This is the driven side of a robot's wrist fork: it ties the wrist drive's output to the forearm's head and passes up to 120 Nm about the wrist axis, outdoors, ten a year. Distances run from where wrist axis and forearm centreline cross. The head's flat lies 36 mm out and reaches from 53 to 99 mm back, with M6 threads at 67 and 84 mm, 16 mm to either side, and 6 mm dowels at 63 and 87 mm that stand out 8 mm; the drive has an inner bearing ring of 40 × 50 mm to clamp, its face 45 mm out; six M4 threads and, at 22.5° and 202.5° from crosswise, two 4 mm dowels ending 57 mm out, equally spaced on a 32 mm circle; a seal that runs on 48 mm; and a cap 80 mm across that ends 53 mm out.

The drive's face and the head's flat lie at different depths, so I mill one block with a plate, a foot and a hub. The plate starts 54 mm out and clears the drive's cap by 1 mm. Its foot reaches in to the flat at 36 mm.

The hub is 48 mm across where the seal runs, hard anodised there, and its shoulder clamps the inner ring. A pilot of 39.96 mm, 3 mm long, centres it in the ring. If the two 4 mm dowels carry the torque alone, each sees 120 / 0.032 = 3,750 N. Over the 15 mm of their length inside the hub that presses the aluminium with 63 MPa, which 6061-T6 bears.

The plate is 24 mm thick but pocketed to a 5 mm floor with 8 mm walls. All screw heads sit in the pocket, with the M4 and the M6 on one level. The walls have room for fourteen M3 threads for a lid that keeps rain off them.

CAD program (CadQuery, mm):

```python
"""Near cheek."""

from math import ceil, cos, radians, sin
import cadquery as cq

PITCH = {3: 0.5, 4: 0.7, 5: 0.8, 6: 1, 8: 1.25, 10: 1.5}
CLEAR = {3: 3.4, 4: 4.5, 5: 5.5, 6: 6.6, 8: 9, 10: 11}
EDGE = 0.5  # lead-in chamfer
TIGHT = 0.02  # interference of a dowel's hole; where a dowel or a bearing's outer ring slides, its hole is that much wider


def polar(r, angle):
    return r * cos(radians(angle)), r * sin(radians(angle))


def both(half, middle=0):
    return middle - half, middle + half


def holes(body, points, z, d, depth):
    """Holes downwards from height z."""
    plane = cq.Workplane("XY", origin=(0, 0, z))
    return body.copyWorkplane(plane).pushPoints(points).hole(d, depth)


def tapped(body, points, z, m, engaged):
    """Blind threads for screws that go in so far."""
    depth = ceil(2 * (engaged + 1.5 * PITCH[m])) / 2
    body = holes(body, points, z, m, depth)
    return holes(body, points, z, round(m - PITCH[m], 1), depth + 2 * PITCH[m])


PILOT = 3
BEARING_BORE = 40
HUB = 48
INNER_PCD = 32
INNER_SCREW = 4

HEAD_FLAT = 36
CHEEK_Y = (-99, -53)
CHEEK_R = 35
CHEEK_Z = (54, 78)
CHEEK_SCREWS, CHEEK_SEAT = [(x, y) for x in both(16) for y in (-84, -67)], 59
CHEEK_DOWELS = [(0, y) for y in (-87, -63)]
CHEEK_LID_SCREWS = [polar(CHEEK_R - 4, a) for a in (40, 90, 140)] + [(x, y) for x in both(CHEEK_R - 4) for y in (-4, -29, -54, -88)] + [(x, -95) for x in (-20, 0, 20)]
HUB_Z = 45  # where the seal land meets the pilot


def cheek(span, inset=0, r=3):
    half, back = CHEEK_R - inset, CHEEK_Y[0] + inset
    return (
        cq.Workplane("XY", origin=(0, 0, span[0]))
        .moveTo(-half, 0)
        .lineTo(-half, back)
        .lineTo(half, back)
        .lineTo(half, 0)
        .threePointArc((0, half), (-half, 0))
        .close()
        .extrude(span[1] - span[0])
        .edges("|Z")
        .edges("<Y")
        .fillet(r)
    )


# The plate, with its thick foot and the pocket under the lid
under = cq.Workplane("XY").box(
    2 * CHEEK_R + 10, 100, CHEEK_Z[0] - HEAD_FLAT + 10, centered=(True, False, False)
).translate((0, CHEEK_Y[1], HEAD_FLAT - 10))
body = cheek((HEAD_FLAT, CHEEK_Z[1])).cut(under)
body = body.cut(cheek((CHEEK_SEAT, CHEEK_Z[1]), 8, 8))

# The next link's pilot, its hard anodised seal land, and its holes for screws and dowels
pilot = (
    cq.Workplane("XY", origin=(0, 0, HUB_Z - PILOT))
    .circle((BEARING_BORE - 0.04) / 2)
    .extrude(PILOT)
    .faces("<Z")
    .edges()
    .chamfer(EDGE)
)
land = (
    cq.Workplane("XY", origin=(0, 0, HUB_Z))
    .circle(HUB / 2)
    .extrude(CHEEK_Z[0] + 1 - HUB_Z)
    .faces("<Z")
    .edges()
    .chamfer(EDGE)
)
body = body.union(land).union(pilot)

# Of eight places on a circle, six take screws, and two that lie opposite take dowels
circle = [polar(INNER_PCD / 2, 22.5 + 45 * k) for k in range(8)]
link_depth = CHEEK_SEAT - HUB_Z + PILOT
body = holes(body, [p for k, p in enumerate(circle) if k % 4], CHEEK_SEAT, CLEAR[INNER_SCREW], link_depth)
body = holes(body, circle[::4], CHEEK_SEAT, INNER_SCREW + TIGHT, link_depth)

body = holes(body, CHEEK_SCREWS, CHEEK_SEAT, CLEAR[6], CHEEK_SEAT - HEAD_FLAT)
body = holes(body, CHEEK_DOWELS, CHEEK_SEAT, 6 + TIGHT, CHEEK_SEAT - HEAD_FLAT)
body = tapped(body, CHEEK_LID_SCREWS, CHEEK_Z[1], 3, 6)

result = body
```
